Design the piece that supports and insulates a motor coil where it turns round the end of its tooth. Heights are from the core's end face, radii from the motor's axis.
- Tooth: 11 mm wide, from radius 37 to 55.5. Twelve teeth stand 30° apart.
- Coil: 0.95 mm wire, wound tightly round this piece on a mandrel, then slid onto the tooth with 0.3 mm of play at each end. It builds up 3.9 mm thick at radius 37.5 and 8.3 mm at 53.75.
- Liner: aramid paper, 0.25 mm thick, insulates the coil along the tooth's sides. Its ends lie between the wire and the sides of this piece.
- A yoke ring later slides past. Its bore is twelve-sided, with a flat 55.5 mm from the axis at each tooth and corners rounded to 25 mm.
- Keep out of the rotor's space, inside radius 35.5.
- A ring-shaped circuit board rests on these pieces, 14.8 mm above the core.
- Heat: 145 °C in service and 150 °C during assembly.
- Two per coil, 72,000 a year.

At 150 °C the piece must stay stiff under wire tension and insulate, so I mould it in PPS with 40% glass.

It is a saddle between two cheeks. The saddle is 11.2 mm wide, so the finished coil clears the tooth by 0.1 mm a side. It is 5 mm high, and its 2 mm corner radius is about twice the wire's diameter.

The cheeks stand just above the wire: 10 mm against 8.9 at the inner end, and 14.5 against 13.3 at the outer. With the 0.3 mm of play, the outer cheek also sets the board at 14.8 mm. Its flat back lies at radius 55.2, which leaves 0.3 mm for the yoke, and 0.23 mm at the cheek's edges, where the bore's corners begin to curve in. The inner cheek's face lies at 35.8, clear of the rotor's space.

The saddle is hollowed from below to walls of 1.3 to 1.7 mm, close to the cheeks' 1.2 mm at the foot, so the part cools evenly. Every face drafts along one pull.

The part in build123d (millimetres):

```python
"""Tooth insulator."""

import math
from functools import cache
from build123d import *

DRAFT = 1
TOOTH_W = 11
TOOTH_TIP = 37
TOOTH_ROOT = 55.5
SADDLE_H = 5
SADDLE_R = 2
INSULATOR_WALL = 1.2
INNER_CHEEK = (15, 10)
OUTER_CHEEK = (20, 14.5)
FLANK_PLAY = 0.1
YOKE_PLAY = 0.3
SADDLE_W = TOOTH_W + 2 * FLANK_PLAY
LINER_BACK = TOOTH_ROOT - YOKE_PLAY - INSULATOR_WALL


def slope(length, angle):
    return length * math.tan(math.radians(angle))


def mirrored(points):
    return [(-p[0], *p[1:]) for p in reversed(points)]


def both_sides(near):
    return [*near, *mirrored(near)]


def outline(points, plane=Plane.XY):
    """A sketch through corners (x, y) or (x, y, radius)."""
    area = sum(a[0] * b[1] - a[1] * b[0] for a, b in zip(points, [*points[1:], points[0]]))
    with BuildSketch(plane) as sketch:
        Polygon(*[p[:2] for p in (points if area > 0 else points[::-1])], align=None)
        for x, y, radius in (p for p in points if len(p) > 2):
            fillet(sketch.vertices().sort_by_distance((x, y, 0))[0], radius)
    return sketch.sketch


CHEEKS = [(TOOTH_TIP - INSULATOR_WALL / 2, *INNER_CHEEK), (LINER_BACK + INSULATOR_WALL / 2, *OUTER_CHEEK)]


@cache
def make_tooth_insulator():
    """A saddle between two cheeks, wound into each end of a coil; the yoke passes over the outer cheek. x is the radius, and z = 0 is the piece's foot, 0.3 above the core's end face."""
    middle, length, half = (TOOTH_TIP + LINER_BACK) / 2, LINER_BACK - TOOTH_TIP, SADDLE_W / 2
    with BuildPart() as insulator:
        extrude(outline(both_sides([(half, 0), (half - slope(SADDLE_H, DRAFT), SADDLE_H, SADDLE_R)]), Plane.YZ.offset(middle)), length / 2 + 0.5, both=True)
        for x, width, height in CHEEKS:
            with BuildSketch(), Locations((x, 0)):
                Rectangle(INSULATOR_WALL, width)
            extrude(amount=height, taper=0.6)
        with BuildSketch(), Locations((middle, 0)):
            RectangleRounded(length - 0.4, SADDLE_W - 2 * INSULATOR_WALL - 0.2, 1)
        extrude(amount=SADDLE_H - INSULATOR_WALL - 0.2, taper=5, mode=Mode.SUBTRACT)
    return insulator.part


result = make_tooth_insulator()
```
